Behind the driver of a tow tractor, the backrest tower has an opening for papers and a hand scanner, 410 mm wide and from 694 to 790 mm above the floor. Give it sides and a back, so that a few kilograms of things can't fall into the tower. Two steel shelves form its bottom and top, with faces at 686 and 830 mm. The front panel's rear face is at x = 1,102 in the truck's datum, and a lip of the upper shelf hangs behind it to x = 1,107. A gas spring that raises the seat stands behind, with its nearest point at x = 1,166. The yearly number is 250.

The shelves already close the pocket above and below, so a U of sheet is enough. I cut one strip of 2 mm S235, 144 mm high to fill the space between the shelves, and bend it twice to a 5 mm outside radius. It is welded to the lower shelf before the upper one goes on.

The U is 430 mm wide outside and 426 inside, so its walls stand 8 mm behind each side of the opening and no sheet edge shows from straight ahead. Its back lies at x = 1,158. That takes nearly all the depth there is and leaves 8 mm to the gas spring.

The side walls reach forward to x = 1,104, which leaves 2 mm to the front panel. Plain walls that start behind the upper shelf's lip, at x = 1,115, would leave a gap of 13 mm, and thin papers could slip through at the sides. That would miss the brief, since papers are what the pocket is for. From 795 mm above the floor upward each wall steps back to x = 1,109, to pass the lip, which ends at 797 mm, and its top corner is cut off by 6 mm for the shelf's bend. The load is trifling, and 2 mm is chosen for easy welding to the shelf. Black powder coating finishes it.

The part in OpenSCAD (millimetres):

```openscad
// Pocket liner.

$fn = 96;
eps = 0.01;

LINER_X = 1104;  // 2 behind the front panel, to keep papers in
LIP_WAY = [[1100, 795], [1109, 795], [1109, 824], [1117, 832], [1100, 832]];  // [x, z]: room for the upper shelf's lip and bend
LINER_T = 2;
LINER_END_X = 1158;
LINER_Y = 215;  // half the width
BEND_R = 5;  // outside of the bend
TOWER_SHELF_ZS = [686, 835];
TOWER_SHELF_T = 5;

low = TOWER_SHELF_ZS[0];
high = TOWER_SHELF_ZS[1] - TOWER_SHELF_T;

// The area within the bent sheet, from start_x to the rounded far corners.
module outline(start_x, inset = 0) {
    hull() {
        translate([start_x, -LINER_Y + inset])
            square([1, 2 * (LINER_Y - inset)]);
        for (side = [-1, 1])
            translate([LINER_END_X - BEND_R, side * (LINER_Y - BEND_R)])
                circle(r = BEND_R - inset);
    }
}

// The section of the bent sheet, open towards the front panel.
module strip() {
    difference() {
        outline(LINER_X);
        outline(LINER_X - eps, LINER_T);
    }
}

difference() {
    translate([0, 0, low])
        linear_extrude(height = high - low)
            strip();
    rotate([90, 0, 0])
        linear_extrude(height = 600, center = true)
            polygon(LIP_WAY);
}
```
